An open electronics bay of 1.2 kg sits on two slotted rails behind a rover, and rough ground can jolt it sideways with 3 g. Design the foot that holds its 4 mm acrylic floor down on the rail and keeps the 3 mm acrylic side wall from leaning out: counted from the centre of the rail's slot, which takes M5 nuts, the wall's outer face is 16 mm inward and the floor's edge 10 mm outward. There are four to a rover, eight a year, out in the sun.

Acrylic cracks when a small screw head presses on it, so the foot should spread the clamp and back the wall without another hole in it. An angle does both: a 7 mm sole, 32 mm long, and a back 32 mm high that stands against the wall's outer face.

A jolt of 3 g on 1.2 kg is 35 N, so the two feet on one side take about 18 N each. At the top of the back that bends its root by 18 × 25 = 450 N mm. A 4 mm back alone would see 5 MPa, and two 4 mm side ribs make it stiffer still.

I print it in PETG, lying on its sole, which needs no supports because the ribs slope inward as they rise. Between the ribs there are 24 mm, enough for the head of the single M5 screw and its key. The sole ends flush with the floor's edge, so nothing catches.

The part in build123d (millimetres):

```python
"""Bay foot. Clamps the floor to the rail and steadies the side wall, which stands at -y."""

import math
from build123d import *

CLEAR = {2.2: 2.4, 3: 3.4, 4: 4.5, 5: 5.5, 6: 6.6}  # ISO 273 medium
ADD = Mode.ADD
CUT = Mode.SUBTRACT
SKETCH_PLANES = {"x": (Plane.YZ, 1), "y": (Plane.XZ, -1), "z": (Plane.XY, 1)}
CENTRE = [(0, 0)]


def grid(xs, ys):
    return [(x, y) for x in xs for y in ys]


def both(value):
    return -value, value


def outline(*corners):
    """A polygon; a third number at a corner is its radius."""
    with BuildSketch() as sketch:
        Polygon(*[c[:2] for c in corners], align=None)
        for x, y, r in (c for c in corners if len(c) == 3 and c[2]):
            fillet(sketch.vertices().sort_by_distance((x, y, 0))[0], r)
    return sketch.sketch


def rect(x0, x1, y0, y1, r=0):
    return outline((x0, y0, r), (x1, y0, r), (x1, y1, r), (x0, y1, r))


def discs(d, points=CENTRE):
    with BuildSketch() as sketch:
        with Locations(*points):
            Circle(d / 2)
    return sketch.sketch


def pad(sketch, start, end, along="z", mode=ADD):
    """Extrudes a sketch between two places on an axis. It is drawn in (y, z), (x, z) or (x, y)."""
    plane, sign = SKETCH_PLANES[along]
    extrude(plane.offset(sign * start).location * sketch, amount=abs(end - start), dir=plane.z_dir * math.copysign(1, sign * (end - start)), mode=mode)


def pocket(sketch, start, end, along="z"):
    pad(sketch, start, end, along, CUT)


def holes(d, points, start, end, along="z"):
    pocket(discs(d, points), start, end, along)


BAY_Y = 130
BAY_WALL_T = 3
BAY_POST = 10
BAY_POSTS = grid((368, 530), both(106))
BAY_FOOT_T = 7

wall = BAY_POSTS[-1][1] + BAY_POST / 2 + BAY_WALL_T - BAY_Y
with BuildPart() as part:
    pad(outline((wall, 0), (10, 0), (10, BAY_FOOT_T), (wall + 6, 32), (wall, 32)), *both(16), "x")
    pocket(rect(*both(12), wall + 4, 11), BAY_FOOT_T, 33)
    holes(CLEAR[5], CENTRE, 0, BAY_FOOT_T)

result = part.part
```
